Shelves in a vacuum drying chamber slide in and out on a pair of these, one on each side wall.

- The walls are stainless 304, flat and vertical there, 300 mm apart. Depths are measured from the chamber's back, which stops the shelf.
- Shelf: 292 mm square, 12 mm high over its folded edges. It must go in either way round.
- Load: 50 N on the shelf, centred. Drawn 170 mm out, the loaded shelf must stay in place without a hand on it.
- The part must stay within 290 mm of the back, clear of the door seal.
- Walls reach 265 °C. Heat should pass through this part into the shelf.
- Solvent vapour and vacuum; no coating, and it must wipe clean.
- Two shelves per oven, 2,000 ovens: 8,000 a year.

A plain ledge would carry the shelf but let it tip when drawn out. A channel lying on its side holds it from above as well, so no separate catch is needed.

The channel is 18 high outside and 15 inside, which gives the 12 mm shelf 3 mm of play. It stands 10 mm out from the wall. The shelf's folded side edge stands 4 mm from the wall, or 6.5 mm when pushed fully to the other side, so it always rests on the channel.

The piece is 270 long and ends 273.5 mm from the back. With the shelf drawn out 170, its load hangs 42.5 mm beyond that end, and the rear edge presses up with 50 × 42.5 / 103.5 = 21 N, shared by two runners.

I fold it from 1.5 mm stainless 304 and weld it to the wall, which also gives the heat a path.

The model, in build123d:

```python
"""Runner, drawn lying flat: the face that is welded to the wall is z = 0, and the legs point to -z, into the chamber.
The length runs along y, and y = 0 is its middle, 138.5 mm from the chamber's back."""

from build123d import *

RUNNER_L = 270
RUNNER_W = 10
RUNNER_H = 18
RUNNER_T = 1.5


def bent(points, t, r=None):
    """Section of folded sheet: the points follow one face, the metal lies to their left, r is the inside radius."""
    r = r or t
    line = [Vector(p) for p in points]
    ways = [(b - a).normalized() for a, b in zip(line, line[1:])]
    lefts = [Vector(-way.Y, way.X) for way in ways]
    other = [p + (a + b) * (t / (1 + a.dot(b))) for p, a, b in zip(line, lefts[:1] + lefts, lefts + lefts[-1:])]
    with BuildSketch() as section:
        Polygon(*line, *other[::-1], align=None)
        for k in range(1, len(line) - 1):
            outer, inner = (line[k], other[k]) if ways[k - 1].cross(ways[k]).Z > 0 else (other[k], line[k])
            fillet(section.vertices().sort_by_distance(outer)[0], r + t)
            fillet(section.vertices().sort_by_distance(inner)[0], r)
    return section.sketch


def channel(width, depth, t, lip=0, r=None):
    """Section of a channel whose back lies on the x axis and whose legs point down, with lips turned in."""
    legs = [(width / 2, -depth), (width / 2, 0), (-width / 2, 0), (-width / 2, -depth)]
    return bent([(width / 2 - lip, -depth), *legs, (lip - width / 2, -depth)] if lip else legs, t, r)


with BuildPart() as runner:
    extrude(Plane.XZ * channel(RUNNER_H, RUNNER_W, RUNNER_T), RUNNER_L / 2, both=True)

result = runner.part
```
